Background: a robot's round pedestal tends to tip toward one side of its foot plate. Two ribs prop it there and press on the floor beyond the plate.

Measured from the pedestal's axis and the floor:
- Drum Ø660, from 25 mm up to the top plate's underside at 507 mm. It is fillet-welded to the foot plate and the top plate, and the rib is welded to it.
- Foot plate 25 mm thick, with a straight edge 360 mm from the axis. The rib is welded to its top and crosses that edge at 22° from square.
- The rib must bear on the floor outside the plate, within 480 mm of the axis.
- Floor force 6.5 kN per rib; floor pressure at most 5 MPa.
- Edges are within reach of hands and feet.
- 400 a year.

The floor pressure sets the thickness. The toe stands on the floor from 402 to 445 mm out, so at 50 mm thick, less its chamfers, it presses with 6,500 / (43 × 48) = 3.1 MPa. A 20 mm rib would reach 8.4 MPa.

The profile is a flat shape, so it is flame-cut from 50 mm S235 plate, which welds to the drum without special care. A step in the underside lets the toe pass over the foot plate. Because the plate's edge crosses at 22°, its farthest corner under the rib lies 398 mm out, and the step at 402 mm clears it.

Above the toe the outline slopes back to a strip 30 mm deep, which follows the drum almost up to the top plate and gives a weld 455 mm long. The drum's own welds fill the corners at both plates, with legs of up to 8 mm on its 8 mm wall, and would hold a rib with square corners off the drum. Both corners there are therefore cut off by 12 mm at 45°, which clears the welds by at least 2.8 mm. The room between the plates is 482 mm, and a flame-cut piece of that height would have no play, so the rib ends at 504 mm, 3 mm below the top plate. Both faces have 1 mm chamfers, so that no sharp flame-cut edge is left for hands or paint.

CAD program (OpenSCAD, mm):

```openscad
// Pedestal rib.

$fn = 96;

PLATE = 25;
PEDESTAL_Z = 530;
FACING = 2;  // the top plate is faced after welding
TOP_PLATE = PLATE - FACING;
DRUM_D = 660;
RIB_WIDTH = 50;
RIB_DEPTH = 30;
RIB_TOE = 445;
RIB_EDGE = 1;
RIB_CUT = 12;  // off the corners at the drum, to clear its welds
RIB_PLAY = 3;  // below the top plate

function xy(p) = [p.x, p.y];

// The unit normal to the left of a direction.
function left(v) = [-v.y, v.x] / norm(v);

// One corner between the edges with inward normals u and v, moved inward by inset.
function corner(p, u, v, radius, inset) =
    let (miter = (u + v) / (1 + u * v),
         turn = atan2(u.x * v.y - u.y * v.x, u * v),
         r = sign(turn) * radius,
         steps = ceil($fn * abs(turn) / 360))
    radius == 0
        ? [p + inset * miter]
        : [for (k = [0 : steps])
              let (a = atan2(u.y, u.x) + turn * k / steps)
              p + r * miter + (inset - r) * [cos(a), sin(a)]];

// An anticlockwise polygon; a third number rounds that corner.
function outline(points, inset = 0) =
    let (n = len(points))
    [for (i = [0 : n - 1])
        let (p = xy(points[i]),
             before = xy(points[(i + n - 1) % n]),
             after = xy(points[(i + 1) % n]),
             radius = len(points[i]) > 2 ? points[i][2] : 0)
        each corner(p, left(p - before), left(after - p), radius, inset)];

// A plate with chamfers round both faces.
module plate(points, thickness, edge) {
    layers = [[0, edge], [edge, 0], [thickness - edge, 0], [thickness, edge]];  // height, inset
    n = len(outline(points));
    top = (len(layers) - 1) * n;
    polyhedron(
        points = [for (l = layers) for (p = outline(points, l[1])) [p.x, p.y, l[0]]],
        faces = [
            [for (i = [0 : n - 1]) i],
            [for (i = [n - 1 : -1 : 0]) top + i],
            for (k = [0 : len(layers) - 2]) for (i = [0 : n - 1])
                let (j = (i + 1) % n)
                [k * n + i, (k + 1) * n + i, (k + 1) * n + j, k * n + j]
        ],
        convexity = 6
    );
}

// Radius and height; the toe steps over the foot plate's edge, and the cut corners pass over the drum's welds.
inner = DRUM_D / 2;
top = PEDESTAL_Z - TOP_PLATE - RIB_PLAY;
step = 402;

pedestal_rib_flat = [
    [inner + RIB_CUT, PLATE],
    [step, PLATE],
    [step, 0],
    [RIB_TOE, 0],
    [RIB_TOE, 45, 10],
    [inner + RIB_DEPTH, 160, 30],
    [inner + RIB_DEPTH, top],
    [inner + RIB_CUT, top],
    [inner, top - RIB_CUT],
    [inner, PLATE + RIB_CUT]
];

plate(pedestal_rib_flat, RIB_WIDTH, RIB_EDGE);
```
